Between a robot's last reducer and its tool flange we need a joining piece. The reducer's output is a disc with a 40 mm nose that enters 2 mm, and six tapped M4 holes on a 23 circle. Take its end face as datum, z toward the tool.

The tool flange covers those screws completely, so it has to go on afterwards. It's centred by a 53 bore 2 deep, sits on a face at z = 9, and has six M3 clearance holes on a 46 circle, screwed from the tool side. The tool side must be flat for it. Torque peaks at 30 N·m, and the tool can bend the joint with 43 N·m. Tool position depends on this piece running true. Indoors, twelve a year.

Two screw circles solve the access problem: the inner six are tightened first, then the flange goes over them on the outer six. Both centring diameters must run true, so I turn the piece from C45 and make the hole circles on the mill. Steel also gives the M3 threads a good hold.

Below, a 40 mm recess 2 deep fits over the reducer's nose. Above, a spigot of 52.96 mm enters the flange's 53 bore.

The M4 heads are 4 high, so they're sunk 4.5 in 7.5 mm counterbores. That keeps the face flat and leaves 4.5 mm under each head.

The M3 threads are 8 deep. At 30 N·m each screw sees 30,000/(23 x 6) = 217 N sideways. With 43 N·m of bending the worst one sees about 620 N of pull. That pull is small for M3. The M4 screws sit at half that radius and see twice as much, 435 N sideways and about 1,250 N of pull.

The screws have play in their holes, so only friction holds the sideways load. At a coefficient of 0.12 each M3 must clamp with 217/0.12 = 1,800 N and each M4 with 435/0.12 = 3,600 N. Class 8.8 gives about 2,200 and 4,000 N, too little to spare for uneven tightening, and a slip would turn the tool. So both circles get class 12.9 screws, the M3 tightened to 2.2 N·m and the M4 to 5 N·m. They then clamp with about 3,800 and 7,000 N, roughly twice the need.

The part in build123d (millimetres):

```python
"""Flange adapter."""

from collections import namedtuple
from math import cos, radians, sin
from build123d import *

DOWN = (Align.CENTER, Align.CENTER, Align.MAX)
X = Vector(1, 0, 0)
Z = Vector(0, 0, 1)


def facing(normal, x=0, y=0, z=0):
    """The plane of a face that looks along the normal."""
    return Plane((x, y, z), x_dir=-Z if normal.X else X, z_dir=normal)


def ring(circle, count, start=0):
    """Points on a bolt circle."""
    turns = [radians(start + k * 360 / count) for k in range(count)]
    return [(circle / 2 * cos(a), circle / 2 * sin(a)) for a in turns]


CLEAR = {3: 3.4, 4: 4.5, 5: 5.5, 6: 6.6, 8: 9, 10: 11, 12: 13.5, 16: 17.5, 20: 24}
SLIP = 0.04  # taken off a spigot
LEAD_IN = 0.5
Reducer = namedtuple("Reducer", "flange_d flange_t holes screw body depth height output_d output_holes output_screw shaft bore reach")
J6_GEAR = Reducer(71, 6, ring(64, 8, 22.5), 3, 56, 12, 16, 40, ring(23, 6), 4, 11, 0, 44)
ADAPTER_D, ADAPTER_T, ADAPTER_GRIP, FLANGE_SCREWS = 53, 9, 4.5, ring(46, 6)
ADAPTER_SPIGOT, ADAPTER_BODY, ADAPTER_STEP = (ADAPTER_D - SLIP) / 2, ADAPTER_D / 2 - 0.5, ADAPTER_T - 4
ADAPTER_OUTSIDE = [(ADAPTER_BODY, -2), (ADAPTER_BODY, ADAPTER_STEP), (ADAPTER_SPIGOT, ADAPTER_STEP), (ADAPTER_SPIGOT, ADAPTER_T - LEAD_IN),
                   (ADAPTER_D / 2 - LEAD_IN, ADAPTER_T)]


def outline(points):
    """A polygon; a third number rounds that corner."""
    with BuildSketch() as shape:
        Polygon(*[p[:2] for p in points], align=None)
        for x, y, radius in (p for p in points if len(p) == 3):
            fillet(shape.vertices().sort_by_distance((x, y, 0))[0], radius)
    return shape.sketch


def turned(points, plane=Plane.XY, mode=Mode.ADD):
    """Revolves (radius, height) points about the plane's normal."""
    half = Plane(plane.origin, x_dir=plane.x_dir, z_dir=-plane.y_dir) * outline(points)
    revolve(half, Axis(plane.origin, plane.z_dir), mode=mode)


def holes(plane, points, d, depth):
    with Locations(plane), Locations(*points):
        Cylinder(d / 2, depth, align=DOWN, mode=Mode.SUBTRACT)


def seat(plane, d, depth):
    """A bore with a lead-in at its mouth."""
    turned([(0, 0), (d / 2 + LEAD_IN, 0), (d / 2, -LEAD_IN), (d / 2, -depth), (0, -depth)], plane, Mode.SUBTRACT)


def top(height):
    return Plane.XY.offset(height)


with BuildPart() as part:
    turned([(0, ADAPTER_OUTSIDE[0][1]), *ADAPTER_OUTSIDE, (0, ADAPTER_T)])
    seat(facing(-Z, z=ADAPTER_OUTSIDE[0][1]), J6_GEAR.output_d, -ADAPTER_OUTSIDE[0][1])
    holes(top(ADAPTER_T), J6_GEAR.output_holes, 7.5, ADAPTER_T - ADAPTER_GRIP)
    holes(top(ADAPTER_T), J6_GEAR.output_holes, CLEAR[4], ADAPTER_T)
    holes(top(ADAPTER_T), FLANGE_SCREWS, 3, ADAPTER_T - 1)

result = part.part
```
